- Connects one end of a 400 V contactor coil to a control wire that the fitter can reach from the front.
- Datum: the top face of the bobbin's 2.5 mm shelf; x runs outward from the coil's axis.
- Shelf: a slot 7.4 mm wide from x = 25.5 to 29.5, a 3.2 mm hole at x = 35 and a 4.9 mm hole at x = 49. The shelf ends at x = 55.
- Coil lead: AWG 26, soldered on below the shelf at x = 26.5.
- Housing wall: between x = 39.6 and 42 it leaves an opening 7.4 mm wide and 1.8 mm high above the shelf.
- Control wire: a fork for M3 at x = 49, screwed down from the front.
- The coil's other end has the same connection 14 mm away; 5.5 mm must stay clear between them.
- Current: about 0.8 A at pull-in (320 VA / 400 V, estimated).
- We need 40,000 a year.

Solder on one end and a screw on the other suggest brass: it takes solder, holds a thread and needs no plating here. The part is an L, 7 mm wide, from 1.6 mm strip in a progressive die.

Its short leg drops through the shelf's slot and ends 6.5 mm below the shelf, so the lead is soldered clear of the plastic. The bend's inside radius is 2 mm.

The current is tiny for 7 × 1.6 = 11.2 mm², so the thread decides the thickness. At x = 49 a collar is drawn 1.4 mm down into the shelf's 4.9 mm hole. That makes 3 mm of M3 thread, or six turns, where the bare strip has three.

A 2.4 mm hole at x = 35 takes a 2.9 mm tapping screw from behind. This screw, the shelf's slot and the housing's opening keep the strip from turning with the wire's screw. At 7 mm wide, the two strips stand 14 − 7 = 7 mm apart.

CAD program (CadQuery, mm):

```python
"""Coil terminal."""

import cadquery as cq

STRIP_TAP = (3, 1.4)
BEND_R = 2
SHELF_X = 55
COIL_TAIL_X = 26.5
COIL_TAIL = 9
COIL_FIX_X = 35
COIL_SCREW_X = 49
STRIP_W = 7
STRIP_T = 1.6
PILOT = 2.4

x = COIL_TAIL_X - STRIP_T / 2  # outer face of the tail
outer_r = BEND_R + STRIP_T
d, height = STRIP_TAP

# Bent strip
strip = (
    cq.Workplane("XZ")
    .moveTo(x, -COIL_TAIL)
    .lineTo(x, -BEND_R)
    .tangentArcPoint((outer_r, outer_r))
    .lineTo(SHELF_X - 1, STRIP_T)
    .lineTo(SHELF_X - 1, 0)
    .lineTo(x + outer_r, 0)
    .tangentArcPoint((-BEND_R, -BEND_R))
    .lineTo(x + STRIP_T, -COIL_TAIL)
    .close()
    .extrude(STRIP_W / 2, both=True)
)

# Collar for the thread, extruded downward from the sheet
collar = (
    cq.Workplane("XY", origin=(COIL_SCREW_X, 0, 0))
    .circle((d + STRIP_T) / 2)
    .extrude(-height)
)

result = (
    strip.union(collar)
    .faces(">Z")
    .workplane(origin=(COIL_FIX_X, 0, STRIP_T))
    .hole(PILOT)
    .faces(">Z")
    .workplane(origin=(COIL_SCREW_X, 0, STRIP_T))
    .hole(d)
)
```
